Design the lid over the bag chamber of a robot vacuum's dock. Datum: x from the middle, y toward the wall, z from the floor.

- Chamber mouth: x ±118, y 134 to 257, corner radius 29.8, rim at z 295. A flange level with the rim reaches out to x ±129.8 and y 122, but behind only to y 260.1. A 3.5 mm foam gasket on the lid is to be squeezed by a quarter.
- A blocked air path puts 20 kPa of suction on the mouth.
- Hinge axis: y 265.5, z 294.85. The chamber's 5.3 mm knuckles fill x 42.5 to 55 on each side. The pins are 2 × 25 mm, with one end knurled to 2.2 mm for a press fit in the lid.
- Open, the lid rests at 100 degrees against the chamber's rear wall, y 259.8, 4.5 mm below the rim.
- In front the chamber offers a catch ledge, 9 mm wide, face at y 129.5, underside at z 285. A slot through the flange, x ±5.5, y 125.8 to 129.5, leads down to it. A light pull must free it.
- A leather strap, 20 × 0.8 mm, is the handle. Both its ends pass through the lid at y 140 and are glued under it, which also closes the opening.
- The surrounding recess is x ±130.2, y 121.6 to 271.9, with corner radii of 38.9 in front and 45.9 behind. Behind the chamber it is open below and reaches y 273.2 between x ±95, so that the lid's rear edge can swing down.
- Yearly need: 60,000.

Suction sets the structure. The mouth is about 283 cm², so 20 kPa presses with 565 N. A plate 2.4 mm thick carries ribs 1.3 mm thick and 5 mm deep across the short span, 11 mm apart, and one more at x 0. That one starts at y 150, behind the strap's glued end, and runs to y 256.4 like the others. The foam is too soft to carry this load, so the lid settles until its front edge stands on the chamber's flange, while the pins hold it behind, 141 mm away. Without the middle rib there would be a gap of 23 mm, and each rib beside it would see 0.34 N/mm × 123 × (141 / 4 − 123 / 8) = 831 N·mm, about 44 MPa at its edge. ABS yields at 40 to 45 MPa, so that lid would be too weak. With the middle rib the load on each is 0.23 N/mm, which makes 562 N·mm. But the middle rib stops short of the front edge, so its front end hangs on these two by the plate and gives each about 7 N, 25 mm behind that edge. In the middle of the span this adds 7 N × 25 / 2 = 88 N·mm, which makes 650 N·mm and about 37 MPa. That still leaves ABS little margin and is to be tested. The ribs end just inside the chamber's walls and prop them too.

The plate's underside lies at z 297.6, which squeezes the gasket by 0.9 mm.

Two eyes, each 12.5 mm long, stand outboard of the knuckles. A strip inside the rear edge spreads their load. A lip along that edge meets the chamber's wall at 100 degrees, so the pins need not stop the lid.

The catch is moulded on. Its stem bends over 11 mm, and its 0.8 mm barb has a 45 degree face, so a pull on the strap frees it. One slot takes both ends of the strap.

CAD program (CadQuery, mm):

```python
"""Lid."""

import math
import cadquery as cq

DRAFT = 1
RIB_DRAFT = 0.6
SIDES = (1, -1)  # left, right
LID_X, LID_Y, LID_NOSE, LID_CORNER, LID_Z, LID_OPEN = 129.3, (122.5, 271), 38, 45, (296, 300), 100
HINGE_X = 55
HINGE_Y = 265.5
HINGE_Z = 294.85
HINGE_WIDE = 12.5
KNUCKLE_R = 2.65
LID_STOP_Z = 290.5  # where the open lid's lip meets the chamber
LID_CATCH = (129.4, 285)
LID_CATCH_WIDE = 9
LID_T, LID_RIB_STEP = 2.4, 11  # lid and chamber must bear the 20 kPa of a blocked port
TAB_Y, TAB_WIDE, TAB_T = 140, 20, 0.8
CHAMBER_X = 120.8
CHAMBER_Y = (131.2, 259.8)
CHAMBER_CORNER = 32.6
CHAMBER_FLANGE = 292.3
CHAMBER_WALL = 2.8


def swung(point, angle, about=(0, 0)):
    """A point turned about another."""
    u, v = point[0] - about[0], point[1] - about[1]
    c, s = math.cos(math.radians(angle)), math.sin(math.radians(angle))
    return about[0] + u * c - v * s, about[1] + u * s + v * c


def squircle(x, ys, nose, tail, inset):
    """An oblong with one radius at its front corners and another at its back."""
    return (
        cq.Sketch()
        .push([(0, (ys[0] + ys[1]) / 2)])
        .rect(2 * (x - inset), ys[1] - ys[0] - 2 * inset)
        .reset()
        .vertices("<Y")
        .fillet(nose - inset)
        .reset()
        .vertices(">Y")
        .fillet(tail - inset)
        .reset()
    )


def lid_outline(inset=0):
    return squircle(LID_X, LID_Y, LID_NOSE, LID_CORNER, inset)


def prism(sketch, z0, z1, lean=0):
    """The outline is true at z0, and its walls lean in toward z1."""
    return cq.Workplane("XY", origin=(0, 0, z0)).placeSketch(sketch).extrude(z1 - z0, taper=lean)


def block(x0, x1, y0, y1, z0, z1, lean=0):
    """A rectangular prism, true at z0."""
    return (
        cq.Workplane("XY", origin=((x0 + x1) / 2, (y0 + y1) / 2, z0))
        .rect(abs(x1 - x0), abs(y1 - y0))
        .extrude(z1 - z0, taper=lean)
    )


def along_x(points, x0, x1):
    """An outline in (y, z), drawn out along x."""
    return cq.Workplane("YZ", origin=(x0, 0, 0)).polyline(points).close().extrude(x1 - x0)


z0, z1 = LID_Z
under = z1 - LID_T
rib_top, rib_end = under + 0.5, CHAMBER_FLANGE + 0.2

lid = prism(lid_outline(), z0, z1, DRAFT).faces(">Z").edges().fillet(3.5)
lid = lid.cut(prism(lid_outline(2.4), z0, under, 20).faces(">Z").edges().fillet(1))
lid = lid.union(block(-88, 88, CHAMBER_Y[1] + 1.5, HINGE_Y + 3.5, under + 0.5, under - 0.6))  # it spreads the hinges' load
for s in SIDES:
    lid = lid.cut(
        block(s * (HINGE_X - HINGE_WIDE - 0.3), s * (HINGE_X + 0.3), HINGE_Y - 3.8, 280, z0 - 1, HINGE_Z + KNUCKLE_R + 0.3)
    )

r = KNUCKLE_R
eye = [
    (HINGE_Y - r - 0.15, z1 - 1.5),
    (HINGE_Y - r, HINGE_Z - r),
    (HINGE_Y + r, HINGE_Z - r),
    (HINGE_Y + r + 0.1, z0),
    (HINGE_Y + r + 1, z0),
    (HINGE_Y + r, z1 - 1.5),
]
for s in SIDES:
    knuckle = along_x(eye, s * (HINGE_X + 0.3), s * (HINGE_X + 0.3 + HINGE_WIDE))
    lid = lid.union(knuckle.edges("|X and <Z").fillet(r - 0.05))

toe = swung((CHAMBER_Y[1] - 0.06, LID_STOP_Z), LID_OPEN, (HINGE_Y, HINGE_Z))
lip = [
    (toe[0] - 2, z0 + 1),
    (toe[0] - 1.85, toe[1] + 0.35),
    toe,
    (toe[0] + 0.1, z0 + 0.3),
    (toe[0] - 1, z0 + 1),
]
for s in SIDES:
    for x0, x1 in ((LID_CATCH_WIDE - 2, HINGE_X - HINGE_WIDE - 1.5), (HINGE_X + HINGE_WIDE + 2, LID_X - LID_CORNER)):
        lid = lid.union(along_x(lip, s * x0, s * x1))  # open, the lid leans on this lip

# ribs, whose ends also prop the chamber's walls
room = prism(
    squircle(CHAMBER_X, CHAMBER_Y, CHAMBER_CORNER, CHAMBER_CORNER, CHAMBER_WALL + 0.6), rib_top, rib_end, RIB_DRAFT
)
ribs = (
    cq.Workplane("XY", origin=(0, 0, rib_top))
    .pushPoints([(s * (0.5 + k * LID_RIB_STEP), HINGE_Y) for k in range(1, 10) for s in SIDES])
    .rect(1.3, 300)
    .extrude(rib_end - rib_top, taper=RIB_DRAFT)
    .intersect(room)
)
lid = lid.union(ribs)
# the middle rib, which starts behind the strap's glued end
lid = lid.union(block(-0.65, 0.65, TAB_Y + 10, CHAMBER_Y[1] - CHAMBER_WALL - 0.6, rib_top, rib_end, RIB_DRAFT))

lid = lid.union(
    block(
        -LID_CATCH_WIDE / 2 - 0.5, LID_CATCH_WIDE / 2 + 0.5, LID_CATCH[0] - 1.9, LID_CATCH[0] + 0.8, under + 0.5, z0 - 0.1
    )
)
# a snap hook with a ramp: it keeps the gasket squeezed; about 15 N at the tab undo it
y, catch = LID_CATCH
thick, barb, ramp = 1.3, 0.8, 0.8
tip = catch - ramp - 2.4
hook = [
    (y - thick - 0.4, z0),
    (y - 0.2, z0),
    (y, catch),
    (y + barb, catch - ramp),
    (y + barb, catch - ramp - 0.4),
    (y - 0.4, tip),
    (y - thick, tip),
]
lid = lid.union(along_x(hook, -LID_CATCH_WIDE / 2, LID_CATCH_WIDE / 2))

lid = lid.cut(
    block(-TAB_WIDE / 2 - 0.3, TAB_WIDE / 2 + 0.3, TAB_Y - TAB_T - 0.6, TAB_Y + TAB_T + 0.6, z1 + 1, under - 1)
)

# hinge pins
for s in SIDES:
    start = s * (HINGE_X - 0.5)
    lid = lid.cut(cq.Workplane("YZ", origin=(start, HINGE_Y, HINGE_Z)).circle(1).extrude(s * 200 - start))

result = lid
```
